Inside a balance's force coil, a disc magnet needs a cap that turns its flux outward through the winding. Heights are from the magnet's upper face.

- Magnet: 22 mm across, 10 mm thick. The cap must centre itself on it.
- Surrounding steel cup: 30.4 mm bore, on the same axis. The field between cap and cup should be about 0.3 T.
- Winding: 6 mm high, from -0.5 to +5.5 mm. The cap's rim should face the winding only.
- Coil former: 24.2 mm bore, closed above at +6.7 mm. It moves 0.95 mm up and down and up to 0.15 mm sideways, and must never touch the cap.
- Dry, closed space at 10 to 30 °C; no rust or loose particles in the gap.
- 3,000 caps a year.

The cap has to lead flux from a flat face to a cylindrical rim, evenly all round. That is a turned disc of soft, free-cutting steel, nickel-plated 8 µm thick so that no rust falls into the coil's gap.

At 23 mm across it leaves 0.6 mm a side to the former, four times the sideways movement, and 3.7 mm of gap to the cup. The body is 5 mm thick. That leaves 1.7 mm under the former's closed top, and 0.75 mm on the axis when the coil is at its lowest. The iron isn't crowded: 0.3 T x π x 26.7 x 5 mm = 126 µWb, through a rim of π x 23 x 5 = 361 mm², is 0.35 T.

A lip 0.5 mm deep reaches down around the magnet. Its 22.1 mm recess fits with 0.05 mm a side, so the cap centres itself while it is bonded. With the lip, the rim spans -0.5 to +5 mm and stays within the winding's height.

The model, in CadQuery:

```python
"""Pole plate. Its lip centres it on the magnet."""

import cadquery as cq

MAGNET_D = 22
MAGNET_SEAT = 0.5
POLE_D = 23
POLE_H = 5
MAGNET_FIT = MAGNET_D / 2 + 0.05
profile = [(0, 0), (MAGNET_FIT, 0), (MAGNET_FIT, -MAGNET_SEAT), (POLE_D / 2, -MAGNET_SEAT), (POLE_D / 2, POLE_H - 0.3), (POLE_D / 2 - 0.3, POLE_H), (0, POLE_H)]

result = cq.Workplane("XZ").polyline(profile).close().revolve(360, (0, 0, 0), (0, 1, 0))
```
